- Purpose: reinforce the upper or lower flange of a wing spar from inside, where the spar alone would yield.
- Spar: a 7075-T6 tube, 44 x 44 x 1.5 mm, with 1.5 mm inside corners. It runs from 14 to 3,170 mm, counted along the wing from the aircraft's centre.
- A box-shaped liner fills the tube's middle from 14 to 220 mm and leaves 3.5 mm free under each flange.
- Two upright 12 mm pins pass through at 40 and 112 mm.
- Bending moment: 1,950 N m at the root at 3 g, falling toward the tip.
- The tube is closed along its length, so the part goes in from the root.
- Two for each wing, 96 a year.

Alone, the tube sees 1,950 N m / 3,370 mm3 = 579 MPa, which is past yield for 7075. A 34 x 3.2 mm strip inside each flange doubles the section's inertia and brings the stress to 284 MPa.

I laser-cut the strip from 7075 sheet, so that it strains and expands like the tube. The thickness leaves 0.15 mm for epoxy on each face in the 3.5 mm gap. The liner backs the strips only to 220 mm; over the other 1,680 mm the upper one would sag off its flange, so a hose, passed through the liner and blown up inside the tube, must press both home until the epoxy has set. The width clears the tube's corner radii. Rivets would put holes in the flange that the strip is there to help.

It keeps its full width to 200 mm, then tapers to 8 mm at 1,900 mm. The taper follows the falling moment and hands the load back gradually: 26 kN over 1,700 x 21 mm of glue is a mean shear of 0.7 MPa. Holes of 12.5 mm clear the pins, which bear on the tube.

The part in OpenSCAD (millimetres):

```openscad
// Wing doubler.

$fn = 96;

SPAR_ROOT = 14;
// bonded inside both flanges: width, thickness, start and end of the taper
DOUBLER_WIDTH = 34;
DOUBLER_THICK = 3.2;
TAPER_START = 200;
TAPER_END = 1900;
DOUBLER_TIP = 8;
ROOT_PINS = [40, 112];
ROOT_PIN_D = 12;
HOLE_D = ROOT_PIN_D + 0.5;  // clears the spar's pins

// A plate with holes, given as diameter and places.
module link(thick, d, places) {
    linear_extrude(height = thick, center = true)
        difference() {
            children();
            for (p = places)
                translate(p) circle(d = d);
        }
}

module doubler() {
    edge = [
        [SPAR_ROOT, DOUBLER_WIDTH / 2],
        [TAPER_START, DOUBLER_WIDTH / 2],
        [TAPER_END, DOUBLER_TIP / 2]
    ];
    link(DOUBLER_THICK, HOLE_D, [for (x = ROOT_PINS) [x, 0]])
        polygon(concat(edge, [for (i = [2:-1:0]) [edge[i][0], -edge[i][1]]]));
}

doubler();
```
